- Grips six lines where they leave one cable chain on their way to the next, and sets their spacing for the second chain.
- Stands on a 5 mm steel bracket with M4 threads 32 mm each side of its middle. That middle, on the bracket's top, is the datum.
- Lines pass level, 17.5 mm up, at these places across: encoder 5.5 mm at -21.5; sensors 4.5 mm at -15; motor power 6 mm at -6; air 8 mm at 5; high voltage 6 mm at 14; earth 4 mm at 21.
- The lines arrive with connectors fitted and are replaced one at a time.
- Volume: 200 a year.

Its spacing is the second chain's own, so every line turns up and back into it without a shift sideways, and the high-voltage lead stays 35.5 mm from the encoder cable, centre to centre. I only have to hold the lines there.

Connectors are already on, so each hole opens at the top through a mouth of three quarters of the line's diameter. The holes are 0.4 mm undersize for grip. The tightest pair, encoder and sensors, leaves a 1.9 mm neck between holes. That has to flex without cracking, which acetal does.

The comb is laser-cut from 8 mm plate and stands on edge. A 74 mm foot, 6.5 mm high, reaches past the 54 mm body on both sides. M4 screws go down through it into the bracket, with 1.75 mm of plastic on each side of their holes, and washers spread the heads' load.

The model, in CadQuery:

```python
"""Loop comb. x runs across the lines, y up from the bracket's top, and z along the lines, from one face of the comb: the brief's datum is at (0, 0, 4)."""

import cadquery as cq

CLEARANCE = {2: 2.2, 2.5: 2.7, 3: 3.4, 4: 4.5, 5: 5.5, 6: 6.6, 8: 9}

CABLE_D = {"sensors": 4.5, "encoder": 5.5, "power": 6, "air": 8, "high voltage": 6, "earth": 4}
CHAIN_H = 35
LANES = {"encoder": -21.5, "sensors": -15, "power": -6, "air": 5, "high voltage": 14, "earth": 21}  # where each cable lies, across

COMB_T, COMB_FOOT, COMB_GRIP, COMB_MOUTH = 8, 6.5, 0.4, 0.75  # a hole is smaller than its cable by the grip; its mouth is a share of the cable's diameter

LOOP_ROW = CHAIN_H / 2
COMB_RIM = 5.5
LOOP_COMB_W = 54
LOOP_COMB_SCREW = 32
LOOP_COMB_L = 74

foot = (
    cq.Workplane("XY")
    .box(LOOP_COMB_L, COMB_FOOT, COMB_T, centered=(True, False, False))
    .edges("|Z and >Y")
    .fillet(1)
)

comb = cq.Workplane("XY").box(LOOP_COMB_W, LOOP_ROW + COMB_RIM, COMB_T, centered=(True, False, False))
for name, x in LANES.items():
    mouth = (
        cq.Workplane("XY")
        .box(COMB_MOUTH * CABLE_D[name], COMB_RIM, COMB_T, centered=(True, False, False))
        .translate((x, LOOP_ROW, 0))
    )
    comb = comb.cut(mouth)
comb = comb.edges("|Z and >Y").fillet(1).union(foot)

for name, x in LANES.items():
    line = cq.Workplane("XY").center(x, LOOP_ROW).circle((CABLE_D[name] - COMB_GRIP) / 2).extrude(COMB_T)
    comb = comb.cut(line)

screws = (
    cq.Workplane("XZ", origin=(0, COMB_FOOT, COMB_T / 2))
    .pushPoints([(LOOP_COMB_SCREW, 0), (-LOOP_COMB_SCREW, 0)])
    .circle(CLEARANCE[4] / 2)
    .extrude(COMB_FOOT)
)

result = comb.cut(screws)
```
